Owners of an indexing fixture take up wear in its tapered spindle bearing with this collar, using hand tools, and set the end play to 0.01 mm. It screws on the spindle's M42 x 1.5 tail and presses on an index plate 71 mm behind the body's front face, at the bottom of a recess 61 mm across and 3 mm deep; a collet closer that must not touch it begins at 80.5 mm, and a brass-tipped M4 x 8 screw locks it. A knurled ring, 81 mm inside at its narrowest, is screwed to the back of the plate and surrounds the collar from 74 to 84 mm; it is unscrewed and slid back before a spanner or key can reach the collar. The closer's sliding sleeve, 52 mm inside and 66 mm outside, is stopped by it at 80 mm with up to 860 N (150 N at the handle × 213 / 37), in an oily place that some coolant reaches, and we build 1,000 fixtures a year.

The setting has to be fine and has to stay put. On a 1.5 mm pitch, 0.01 mm of end play is 2.4 degrees of turn, or 1.3 mm at the rim of a 60 mm collar, which a person can judge by eye.

It is turned in C45 and blackened. The diameter enters the plate's 61 mm recess with 0.5 mm all round. The 9 mm length runs from the recess floor to the sleeve's stop at 80 mm, and leaves 0.5 mm to the closer.

Four notches, 6 mm wide and 3.5 mm deep, take a hook spanner. They are cut only into the rear 4 mm, which stands clear of the plate, and the rim between them still stops the sleeve.

The lock screw's hole is centred 5.5 mm from the front, so its edge clears the back of the plate by 0.5 mm. The wall is 9 mm thick there, and the 8 mm screw ends below the surface.

CAD program (CadQuery, mm):

```python
"""Retaining collar."""

import cadquery as cq

TAIL_D = 42
HUB_RECESS = 71
RETAINER_D, RETAINER_REAR, NOTCHES, NOTCH_W, NOTCH_DEEP, NOTCH_L = 60, 80, 4, 6, 3.5, 4  # set with the knurled ring slid back
LOCK_D = 4
LOCK_AT = 76.5
LOCK_ANGLE = 157.5

retainer = (
    cq.Workplane("XY", origin=(0, 0, HUB_RECESS))
    .circle(RETAINER_D / 2)
    .extrude(RETAINER_REAR - HUB_RECESS)
    .edges("%CIRCLE")
    .chamfer(0.5)
    .faces(">Z")
    .workplane()
    .hole(TAIL_D)
)

notches = (
    cq.Workplane("XY", origin=(0, 0, RETAINER_REAR))
    .polarArray(RETAINER_D / 2, 0, 360, NOTCHES)
    .slot2D(2 * NOTCH_DEEP, NOTCH_W)
    .extrude(-NOTCH_L)
)

lock_hole = (
    cq.Workplane("YZ", origin=(0, 0, LOCK_AT))
    .circle(LOCK_D / 2)
    .extrude(RETAINER_D)
    .rotate((0, 0, 0), (0, 0, 1), LOCK_ANGLE)
)

result = retainer.cut(notches).cut(lock_hole)
```
